- Body and top of an outdoor gas fire table; 500 a year.
- Origin on the ground at the table's centre; x right, y back, z up, mm.
- Top at z 400 to 520, footprint within 1,700 × 900, 120 to 210 kg.
- Fire tray, 20 kg: body 985 × 245, 50 deep; its 1,035 × 295 flange rests at z 405.
- Glass guard, 1,125 × 375, stands on top round the tray.
- Right end: control box 150 × 130, centred at z 272; its 200 × 180 flange lands at x 743. M5 screws ±90 across, ±45 up.
- Rear: 500 × 260 cover plate centred at x 350, z 270, M5 at ±160, ±118; arm access behind.
- Hose clip, M5, low on the rear at x 330, z 56.
- Gas hose, 15 mm thick with a 22 mm nut, passes the rear wall at x 450, z 28.
- Feet: M8 studs 23 long, seats at z 20, x ±670, y ±280; 1,400 N on one.
- Leaked propane must fall out; 120 cm² of low vent per end.
- Frost, trolley knocks; weathered-concrete look.

Trolley knocks and frost rule out a brittle body, so the shell is sand cast in aluminium A356 and painted grey. Walls of 19 mm and a top of 32 mm give about 175 kg. They also leave 13 mm behind the control box's recessed seat, enough for bonded M5 inserts 12 mm long; a 15 mm wall would leave about 10 mm at the screws.

It is poured top down round one core. Sides lean 1° for draft. The plinth is set in 35 mm. The sides are pitted up to 2.5 mm deep, so cheek cores form them.

The opening is 1,045 × 305 mm with a 25 mm ledge, which leaves the tray 5 mm all round. Each foot stands 26 mm from the plinth's end wall: on a 19 mm pad 100 mm wide, 1,400 N gives about 6 MPa. Bosses thicken the pads to 24 mm for the studs.

There is no floor, and each end has a 300 × 45 mm vent, 135 cm².

The model, in CadQuery:

```python
"""Shell."""

import cadquery as cq
from math import cos, radians, sin, sqrt, tan

LENGTH, WIDTH, HEIGHT = 1500, 800, 455
DRAFT = 1  # the sides lean by a degree
EDGE_R, RIM_R = 4, 2
FOOT_H, PLINTH_H, PLINTH_IN = 20, 68, 35
BODY_Z = FOOT_H + PLINTH_H
OPENING = (1045, 305)
PIT_AREA, PIT_R = 4500, (1.5, 5)  # the pitted skin: one pit to so many mm2 of side
TOP_PITS, TOP_PIT_R = 40, (1.5, 3)
WALL, TOP, INSIDE_R, ROOT_R = 19, 32, 8, 2
MOUTH = (LENGTH - 2 * (PLINTH_IN + WALL), WIDTH - 2 * (PLINTH_IN + WALL))  # open below
LEDGE, LEDGE_Z = 25, HEIGHT - 50
VENT, HOSE_NOTCH, HOSE_X = (300, 45), (120, 25), 450
CLIP_SCREW = 14
CLIP_X, CLIP_Z = 330, 42  # outside on the plinth's rear face
PAD, BOSS_H, FEET = 100, 24, [(x * 670, y * 280) for x in (-1, 1) for y in (-1, 1)]  # the feet stand close to the end walls, so that their pads hardly bend
FOOT_INSERT, WALL_INSERT, BOND = (8, 12, 20), (5, 8, 12), 0.1  # thread, outside, length; the resin's thickness
HATCH = (440, 200)
HATCH_X = 350
HATCH_Z = 270
HATCH_SCREWS = [(x * 160, y * 118) for x in (-1, 1) for y in (-1, 1)]
T = 1.2
PAN = (985, 245, 50)
PAN_Z = LEDGE_Z - PAN[2]
FLOOR_Z = PAN_Z + T
TUBE_D = 25
TUBE_UP = 28
TUBE_Z = FLOOR_Z + TUBE_UP
NECK_L = 4
SOCKET_L = 65
ELBOW_DROP = 24
SOCKET_Z = TUBE_Z - TUBE_D / 2 + NECK_L - SOCKET_L
LINE_Z = SOCKET_Z - ELBOW_DROP
PANEL, WINDOW, SEAT, SEAT_X = (150, 130, 35), (156, 138), (206, 186), LENGTH / 2 - 7
PANEL_SCREWS = [(x * 90, y * 45) for x in (-1, 1) for y in (-1, 1)]
TAP_Y = 15
PANEL_X, PANEL_Z = SEAT_X - PANEL[2], LINE_Z - TAP_Y
GUARD = (1125, 375)
UP = (True, True, False)
END_WALL = cq.Plane((PANEL_X, 0, PANEL_Z), (0, 1, 0), (1, 0, 0))
END_SEAT = cq.Plane((SEAT_X, 0, PANEL_Z), (0, 1, 0), (1, 0, 0))
LEAN = tan(radians(DRAFT))
SIN, COS = sin(radians(DRAFT)), cos(radians(DRAFT))
REAR_WALL = cq.Plane((HATCH_X, WIDTH / 2 - (HATCH_Z - BODY_Z) * LEAN, HATCH_Z), (-1, 0, 0), (0, COS, SIN))
CLIP = cq.Plane((CLIP_X, WIDTH / 2 - PLINTH_IN - (BODY_Z - CLIP_Z) * LEAN, CLIP_Z), (0, SIN, COS), (0, COS, -SIN))
WALL_SEATS = [(END_SEAT, PANEL_SCREWS), (REAR_WALL, HATCH_SCREWS), (CLIP, [(CLIP_SCREW, 0)])]


class Dice:
    """Mersenne Twister (MT19937): the same seed always scatters the same pits."""

    def __init__(self, seed):
        s = [19650218]
        for i in range(1, 624):
            s.append((1812433253 * (s[-1] ^ (s[-1] >> 30)) + i) & 0xFFFFFFFF)
        i = 1
        for step in range(624 + 623):
            mixed = s[i - 1] ^ (s[i - 1] >> 30)
            if step < 624:
                s[i] = ((s[i] ^ (mixed * 1664525)) + seed) & 0xFFFFFFFF
            else:
                s[i] = ((s[i] ^ (mixed * 1566083941)) - i) & 0xFFFFFFFF
            i += 1
            if i == 624:
                s[0], i = s[623], 1
        s[0] = 0x80000000
        self.state, self.index = s, 0

    def word(self):
        s, i = self.state, self.index
        y = (s[i] & 0x80000000) | (s[(i + 1) % 624] & 0x7FFFFFFF)
        y = s[(i + 397) % 624] ^ (y >> 1) ^ ((y & 1) * 0x9908B0DF)
        s[i], self.index = y, (i + 1) % 624
        y ^= y >> 11
        y ^= (y << 7) & 0x9D2C5680
        y ^= (y << 15) & 0xEFC60000
        return y ^ (y >> 18)

    def random(self):
        a, b = self.word() >> 5, self.word() >> 6
        return (a * 2**26 + b) / 2**53

    def uniform(self, low, high):
        return low + (high - low) * self.random()

    def choice(self, options):
        shift = 32 - len(options).bit_length()
        i = self.word() >> shift
        while i >= len(options):
            i = self.word() >> shift
        return options[i]

    def triangular(self, low, high, mode):
        u, c = self.random(), (mode - low) / (high - low)
        if u > c:
            u, c, low, high = 1 - u, 1 - c, high, low
        return low + (high - low) * sqrt(u * c)


def ball(r):
    return cq.Workplane("XY").sphere(r).val()


def rounded(length, width, r):
    return cq.Sketch().rect(length, width).vertices().fillet(r)


def level(z):
    return cq.Workplane("XY", origin=(0, 0, z))


def edges_at(z, length, width):
    """Selects the edges at height z that lie within length x width."""
    x, y = length / 2 + 1, width / 2 + 1
    return cq.selectors.BoxSelector((-x, -y, z - 0.1), (x, y, z + 0.1), boundingbox=True)


def shell_outside():
    block = level(BODY_Z).rect(LENGTH, WIDTH).extrude(HEIGHT - BODY_Z, taper=DRAFT).edges().fillet(EDGE_R)
    foot = (LENGTH - 2 * PLINTH_IN, WIDTH - 2 * PLINTH_IN)
    plinth = (
        cq.Workplane("XY")
        .placeSketch(rounded(*foot, EDGE_R + 2))
        .extrude(PLINTH_H, taper=DRAFT)
        .rotate((0, 0, 0), (1, 0, 0), 180)
        .translate((0, 0, BODY_Z))
    )
    block = block.union(plinth).edges(edges_at(BODY_Z, *foot)).fillet(ROOT_R)
    dice, pits = Dice(2), []
    for _ in range(TOP_PITS):  # the top is smoother than the sides
        x, y, r = dice.uniform(-1, 1) * (LENGTH / 2 - 20), dice.choice((-1, 1)) * dice.uniform(GUARD[1] / 2 + 10, WIDTH / 2 - 20), dice.uniform(*TOP_PIT_R)
        pits.append(ball(r).moved(cq.Location((x, y, HEIGHT + r / 2), (1, 0, 0), 90)))
    return block.cut(cq.Workplane("XY").newObject(pits))


def shell_pits():
    """Balls sunk half their radius into the sides of body and plinth."""
    dice, pits = Dice(1), []
    for inset, low, high in ((0, BODY_Z, HEIGHT), (PLINTH_IN, FOOT_H, BODY_Z)):
        for turn, along, across in ((0, LENGTH, WIDTH), (90, WIDTH, LENGTH), (180, LENGTH, WIDTH), (270, WIDTH, LENGTH)):
            side = cq.Location((0, 0, 0), (0, 0, 1), turn)
            for _ in range((along - 2 * inset) * (high - low) // PIT_AREA):
                u, z, r = dice.uniform(-1, 1) * (along / 2 - inset - 20), dice.uniform(low + 12, high - 12), dice.triangular(*PIT_R, PIT_R[0])
                face = across / 2 - inset - abs(z - BODY_Z) * LEAN
                pits.append(ball(r).moved(side * cq.Location((u, -face - r / 2, z), (0, 0, 1), -90)))
    return cq.Workplane("XY").newObject(pits)


def shell_hollow():
    """The room inside the shell, with the burner opening, the vents and the windows for panel and hatch."""
    room = (
        level(BODY_Z + WALL)
        .rect(LENGTH - 2 * WALL, WIDTH - 2 * WALL)
        .extrude(HEIGHT - TOP - BODY_Z - WALL, taper=DRAFT)
        # rim round the opening
        .cut(level(LEDGE_Z - WALL).box(OPENING[0] + 2 * WALL, OPENING[1] + 2 * WALL, HEIGHT, centered=UP))
        .edges()
        .fillet(INSIDE_R)
    )
    room = room.union(level(FOOT_H).placeSketch(rounded(*MOUTH, INSIDE_R)).extrude(PLINTH_H + WALL))
    # pads for the feet
    room = room.cut(level(FOOT_H).rarray(*MOUTH, 2, 2).placeSketch(rounded(2 * PAD, 2 * PAD, 30)).extrude(WALL))
    room = (
        room.edges(edges_at(FOOT_H + WALL, *MOUTH))
        .filter(lambda e: e.geomType() == "LINE" and e.Length() > PAD - 20)
        .fillet(ROOT_R)
    )
    # bosses take the studs' whole length
    bosses = [cq.Solid.makeCone(20, 15, BOSS_H - WALL).moved(cq.Location((x, y, FOOT_H + WALL))) for x, y in FEET]
    room = room.cut(cq.Workplane("XY").newObject(bosses))

    opening = (
        level(LEDGE_Z)
        .placeSketch(rounded(*OPENING, EDGE_R))
        .extrude(HEIGHT - LEDGE_Z)
        .faces("<Z")
        .edges()
        .fillet(ROOT_R)
    )
    # rounds the opening's edge
    opening = (
        opening.union(level(HEIGHT).box(LENGTH, WIDTH, WALL, centered=UP))
        .edges(edges_at(HEIGHT, *OPENING))
        .fillet(RIM_R)
    )
    opening = opening.union(
        level(LEDGE_Z - WALL).placeSketch(rounded(OPENING[0] - 2 * LEDGE, OPENING[1] - 2 * LEDGE, EDGE_R)).extrude(WALL)
    )
    room = room.union(opening)

    room = room.union(level(FOOT_H).box(LENGTH, *VENT, centered=UP))
    room = room.union(
        cq.Workplane("XY", origin=(HOSE_X, WIDTH / 4, FOOT_H)).box(HOSE_NOTCH[0], WIDTH / 2, HOSE_NOTCH[1], centered=UP)
    )

    window = cq.Workplane(END_WALL).placeSketch(rounded(*WINDOW, EDGE_R)).extrude(LENGTH / 2 - PANEL_X)
    seat = (
        cq.Workplane(END_SEAT)
        .placeSketch(rounded(*SEAT, EDGE_R))
        .extrude(LENGTH / 2 - SEAT_X)
        .faces("<X")
        .edges()
        .fillet(ROOT_R)
    )
    room = room.union(window.union(seat))

    hatch = cq.Workplane(REAR_WALL).placeSketch(rounded(*HATCH, 2 * INSIDE_R)).extrude(2 * WALL, both=True)
    return room.union(hatch)


shell = shell_outside().cut(shell_hollow()).cut(shell_pits())
# The threaded inserts are bonded into drilled holes, not cast in
shell = shell.cut(level(FOOT_H).pushPoints(FEET).circle(FOOT_INSERT[1] / 2 + BOND).extrude(BOSS_H))
for plane, screws in WALL_SEATS:
    shell = shell.cut(cq.Workplane(plane).pushPoints(screws).circle(WALL_INSERT[1] / 2 + BOND).extrude(-BOSS_H))

result = shell
```
